In a robot's shoulder, an upright flange carries the gearbox of the upper arm, which hangs below and beside it. Two parallel plates join them, one at the front and one at the back. Design that plate.

- Datum: the corner where the flange's upright face meets the gearbox's level top.
- Dovetail rails stand on the flange 9 and 57 mm above the corner, and on the gearbox 23 and 63 mm out from it. Each is 8 mm wide at the neck, 11 at the head and 5 high, and offers 8 mm of length to this plate.
- A curved strap lies on the outer edge at 71 mm radius, about a point 7 mm out and 4 mm below the corner. Its 3 mm screws point to that centre, at 12° and 80° above level.
- The stretched arm pulls on one rail with up to 100 N.
- Eight a year.

The pull lies in the plate's own plane, so I print it flat in ABS: the layers then run with the load and the dovetail grooves come out as plain outlines. It is 8 mm thick, which uses the whole length of the rails.

Four grooves with 0.1 mm of play a side let the plate slide onto flange and gearbox together. Glue in the grooves keeps it from sliding off again. The edge toward the flange is set back 0.15 mm, so the rails locate it and not the long face. A rail's neck carries 100 N on 8 × 8 mm, or 1.6 MPa. The plate's own weakest place is the lip under the lowest flange groove, 3.4 mm thick. On a dry rail the slanted flank pushes it aside with 87 N, 2.9 mm from its root, and half the pull, 50 N, acts 2.5 mm off its middle: together some 26 MPa, where printed ABS breaks at about 30. So the glue is needed for strength too, and the arm must not be run on dry rails. I use epoxy, which fills the play: along a rail's two sides it carries the pull in shear on 2 × 5.4 × 8 mm, or 1.2 MPa, where epoxy on sanded ABS holds some 3. The lip is then no longer wedged aside, and its half of the pull leaves about 10 MPa in it.

The outer edge is an arc of 71 mm radius for the strap, with two 2.2 mm pilot holes, 8 deep, at mid-thickness. Two slanted windows pierce the middle. The outline has no front or back, so the same plate turned over serves the other shoulder.

The model, in CadQuery:

```python
"""Shoulder plate. Drawn flat: x runs out from the flange, and y (z in the names) runs up. The corner of flange and gearbox lies at (193, -66)."""

import math
import cadquery as cq

SNUG = 0.15  # how far the edge toward the flange is set back
PILOT = {2.2: 1.7, 2.9: 2.2, 3: 2.2, 3.5: 2.7}  # for screws that form their own thread
SWING_Z = -33
ARM_X, TWIST_Z = 240, -66
CAP_X = 193
CAP_PLATE = 8
CAP_CENTRE = (200, -70)
CAP_R = 71
CAP_SLOTS = [[(210, -19), (216, -16), (225, -54), (213, -54)], [(231, -22), (238, -27), (251, -54), (241, -54)]]
STRAP_SCREWS = (80, 12)
SWING_TAILS, TWIST_TAILS = (-24, 24), (-24, 16)
TAIL_NECK, TAIL_HEAD, TAIL_H = 8, 11, 5


def polar(r, degrees):
    return r * math.cos(math.radians(degrees)), r * math.sin(math.radians(degrees))


def both(points):
    """An outline from its right half, which runs from one end to the other."""
    return [*points, *((-x, z) for x, z in reversed(points) if x)]


def dovetail(middle, foot, way, play=0.0):
    """The section of a dovetail that stands on `foot` and points `way`: (across, along)."""
    flank = [(TAIL_NECK / 2 + play, 0), (TAIL_NECK / 2 + play, 1), (TAIL_HEAD / 2 + play, TAIL_H - 1.4), (TAIL_HEAD / 2 + play, TAIL_H + 2 * play)]
    return [(middle + across, foot + way * high) for across, high in both(flank)]


def cap_point(r, angle):
    return CAP_CENTRE[0] + polar(r, angle)[0], CAP_CENTRE[1] + polar(r, angle)[1]


part = (
    cq.Workplane("XY")
    .moveTo(*CAP_CENTRE)
    .circle(CAP_R)
    .extrude(CAP_PLATE)
    .intersect(cq.Workplane("XY").box(100, 100, CAP_PLATE, centered=False).translate((CAP_X + SNUG, TWIST_Z, 0)))
)

for corners in CAP_SLOTS:
    slot = cq.Sketch().polygon([*corners, corners[0]]).vertices().fillet(1.5)
    part = part.cut(cq.Workplane("XY").placeSketch(slot).extrude(CAP_PLATE))

tails = [dovetail(ARM_X + x, TWIST_Z, 1, 0.1) for x in TWIST_TAILS]
tails += [[p[::-1] for p in dovetail(SWING_Z + z, CAP_X, 1, 0.1)] for z in SWING_TAILS]
for outline in tails:
    part = part.cut(cq.Workplane("XY").polyline(outline).close().extrude(CAP_PLATE))

# Strap screws: 8 deep from the outer arc
for angle in STRAP_SCREWS:
    bottom = cq.Plane(
        origin=(*cap_point(CAP_R - 8, angle), CAP_PLATE / 2),
        xDir=(0, 0, 1),
        normal=(*polar(1, angle), 0),
    )
    part = part.cut(cq.Workplane(bottom).circle(PILOT[3] / 2).extrude(8 + 1))

result = part
```
